The vacuum pump's inlet pipe stands upright in the roof of the oil case, and something has to hold it down. The pipe is 20 mm in diameter above a collar, which is 24 mm across. The collar lies in a recess over an O-ring. When the ring is properly squeezed, the collar's top is level with the roof.

From the pipe's axis, two M4 threads lie 17 mm to either side. The flat on the roof is 29 mm wide and runs along the line of the screws. On one side the roof ends 23.2 mm from the axis. The part has to go on from above, over the hose nipple, which is also 20 mm in diameter.

As the worst case, assume someone lifts the whole 18 kg pump by its hose, which pulls the pipe up with 177 N. The part is in plain view, in room air with an occasional oil film. Yearly need: 3,000.

The collar is level with the roof when its O-ring is right, so a flat plate does the job. It bears on the roof and the collar together. The screws can then be fully tightened, and the depth of the recess sets the squeeze.

The plate is 3 mm mild steel, laser cut with no bends and nickel plated against rust. Its hole is 20.3 mm, which slips over the nipple and still laps the 24 mm collar by 1.85 mm all round.

It is 28 mm wide, to fit the 29 mm flat. The ends are arcs of 23 mm radius, which stay just inside the roof's edge and leave 3.6 mm of steel beyond the 4.8 mm screw holes.

If the pump is lifted by its hose, the weakest section is beside the pipe, with 7.7 mm of width left. Even with the whole load at mid-span, the stress is (177 × 34 / 4) / (7.7 × 3² / 6) = 130 MPa, against a yield point of 235 MPa.

The model, in OpenSCAD:

```openscad
// Inlet flange. Lies flat on the case, and holds the pipe's collar down on its O-ring.

$fn = 96;

NECK_D = 20;
CLAMP_T = 3;
width = 28;
step = 17;
eps = 0.01;

module outline() {
    offset(r = 1.5)
        offset(delta = -1.5)
            intersection() {
                circle(r = step + 6);
                square([width, 4 * step], center = true);
            }
}

module hole(r) {
    translate([0, 0, -eps])
        cylinder(r = r, h = CLAMP_T + 2 * eps);
}

difference() {
    linear_extrude(height = CLAMP_T)
        outline();
    hole(NECK_D / 2 + 0.15);
    for (y = [-step, step])
        translate([0, y, 0])
            hole(2.4);
}
```
